A gripper's pinion (module 0.8, 24 teeth, 20° pressure angle, 7 mm wide) drives each jaw through this toothed strip, with up to 115 N along it when both jaws grip and 230 N when one jaw alone is blocked, in grease and open to workshop dust. The strip lies in a slider's pocket, 49 x 6 mm with round ends, whose floor is 12.8 mm from the pinion axis and has two M2 threads 43 mm apart; the jaw travels 25 mm, and the pinion stands 12.57 mm to one side of the strip's middle when the jaw is open. Two go into each gripper, so 1,000 a year.

The pinion's pitch radius is 9.6 mm and the pocket floor lies at 12.8 mm, so a strip 4 mm thick puts the tooth tips where the mesh needs them. I mill it from 16MnCr5 flat bar, cut the teeth, case-harden them against wear, and grind the back true to the teeth.

Fifteen gaps are enough. At either end of travel the pinion stands about five gaps from the middle, which leaves two more beyond it. The plain ends then have room for the screws, whose heads sink 0.2 mm below the tips.

At 230 N, with one jaw blocked, a tooth bends at roughly 230 / (5.9 x 0.8 x 0.48) = 102 MPa, which is still small for this steel. The outline is 0.1 mm under the pocket, so the strip drops in by hand. A 0.5 mm chamfer round the top lets the pinion slide into mesh from the side.

The model, in CadQuery:

```python
"""Rack. Lies on its back, teeth up"""

import math
import cadquery as cq

CLEAR = {2: 2.4, 2.5: 3, 3: 3.4, 6: 6.6}
RACK_MODULE = 0.8
RACK_GAPS = 15
RACK_L = 49
RACK_W = 6
RACK_T = 4
RACK_PLAY = 0.1
TOOTH_LEAD_IN = 0.5  # on the ends of teeth that slide into mesh
RACK_SCREW_X, RACK_RECESS_D, RACK_RECESS = (RACK_L - RACK_W) / 2, 4.2, 2.2
PRESSURE_ANGLE, BACKLASH = 20, 0.03
RACK_PITCH = math.pi * RACK_MODULE

slope = math.tan(math.radians(PRESSURE_ANGLE))
half = (RACK_PITCH / 2 + BACKLASH) / 2
mouth, floor, root = half + RACK_MODULE * slope, half - 1.25 * RACK_MODULE * slope, RACK_T - 2.25 * RACK_MODULE

gap = cq.Sketch().polygon([(-floor, root), (floor, root), (mouth, RACK_T), (-mouth, RACK_T), (-floor, root)])
gaps = (
    cq.Workplane("XZ")
    .rarray(RACK_PITCH, 1, RACK_GAPS, 1)
    .placeSketch(gap)
    .extrude(RACK_W, both=True)
)

rack = (
    cq.Workplane("XY")
    .slot2D(RACK_L - RACK_PLAY, RACK_W - RACK_PLAY)
    .extrude(RACK_T)
    .faces(">Z")
    .chamfer(TOOTH_LEAD_IN)
    .faces(">Z")
    .workplane(origin=(0, 0, RACK_T))
    .pushPoints([(-RACK_SCREW_X, 0), (RACK_SCREW_X, 0)])
    .cboreHole(CLEAR[2], RACK_RECESS_D, RACK_RECESS)
    .cut(gaps)
)

result = rack
```
